Needed: the upper cross block of a pneumatic pushing head. It holds the cylinder and the upper ends of two guide rods in line. Datum: cylinder axis and the block's top face.

- Side plates stand 164 mm apart; an M6 screw comes through each on the axis, 10 mm down.
- Cover plates lie 20 mm in front of the axis and 15 mm behind it.
- Cylinder nose: M16 × 1.5, 17 mm long, through a 3 mm cap plate on top. It pushes with 121 N.
- Guide rods: 12 h6, 55 mm to either side of the axis, flush with the top.
- The slide below rises to 23 mm under the top face.
- A vacuum ejector on the front is held by two M4 screws, 14 and 32 mm to one side, 10 mm down.
- Damp air; 25 a year.

The slide runs freely only if cylinder and rods are parallel, so I machine all three bores from above in one setting, in 6061.

The neighbours leave a space of 164 × 35 mm, and the block fills it. It is 20 mm high, which keeps 3 mm clear of the rising slide. The cylinder's nose screws straight into an M16 × 1.5 thread. After the cap plate, 14 mm of it engages, ample for 121 N, and no nut is needed in the slide's way. The rear wall beside that thread is 7 mm thick.

The rod bores are reamed to 12 mm, with 0.5 mm lead-ins at both ends. M6 threads in the ends are 15 mm deep, and the ejector's M4 threads 10 mm, all at mid-height.

The model, in FreeCAD:

```python
"""Top block. The cylinder's axis is the z axis; the underside lies on z = 0, the top face on z = 20, and the front faces -x."""

import FreeCAD as App
import Part
from FreeCAD import Vector

TUBE_S = 20
POST_Y = 105
INSIDE_Y = POST_Y - TUBE_S / 2
HEAD_FRONT = -20
HEAD_BACK = 15
SIDE_T = 12
SHIM_T = 1  # a shim outside each side plate
HEAD_HALF = INSIDE_Y - SHIM_T
BLOCK_HALF = HEAD_HALF - SIDE_T
BLOCK_H = 20
EJECTOR_SCREW_YS = (-32, -14)
ROD_D = 12
ROD_Y = 55
NOSE_D = 16
PX = Vector(1, 0, 0)
NZ = Vector(0, 0, -1)
SIDES = (-1, 1)
BREAK = 0.5  # lead-in on turned ends and reamed holes
PITCH = {3: 0.5, 4: 0.7, 5: 0.8, 6: 1, 8: 1.25, 10: 1.5, 16: 1.5}


def core_depth(d, depth):
    """How deep the tap drill goes under a blind thread."""
    return depth + 3 * PITCH[d]


def bore(part, holes):
    """Cuts reamed and tapped holes into the part."""
    for kind, at, along, d, depth in holes:
        part = part.cut(Part.makeCylinder(d / 2, depth, at, along))
        if kind == "blind":
            part = part.cut(Part.makeCylinder((d - PITCH[d]) / 2, core_depth(d, depth), at, along))
        if kind == "ream":
            part = part.cut(Part.makeCone(d / 2 + BREAK, d / 2, BREAK, at, along))
            part = part.cut(Part.makeCone(d / 2 + BREAK, d / 2, BREAK, at + along * depth, along * -1))
    return part


# kind, at, along, d, depth; kind: ream or tap through, blind for a blind thread
ROD_SEATS = [("ream", Vector(0, s * ROD_Y, BLOCK_H), NZ, ROD_D, BLOCK_H) for s in SIDES]
TOP_BLOCK_HOLES = [*ROD_SEATS, ("tap", Vector(0, 0, BLOCK_H), NZ, NOSE_D, BLOCK_H)]
TOP_BLOCK_SIDE_HOLES = [*[("blind", Vector(0, s * BLOCK_HALF, BLOCK_H / 2), Vector(0, -s, 0), 6, 15) for s in SIDES],
                        *[("blind", Vector(HEAD_FRONT, y, BLOCK_H / 2), PX, 4, 10) for y in EJECTOR_SCREW_YS]]

blank = Part.makeBox(HEAD_BACK - HEAD_FRONT, 2 * BLOCK_HALF, BLOCK_H, Vector(HEAD_FRONT, -BLOCK_HALF, 0))
result = bore(blank, TOP_BLOCK_HOLES + TOP_BLOCK_SIDE_HOLES)
Part.show(result)
```
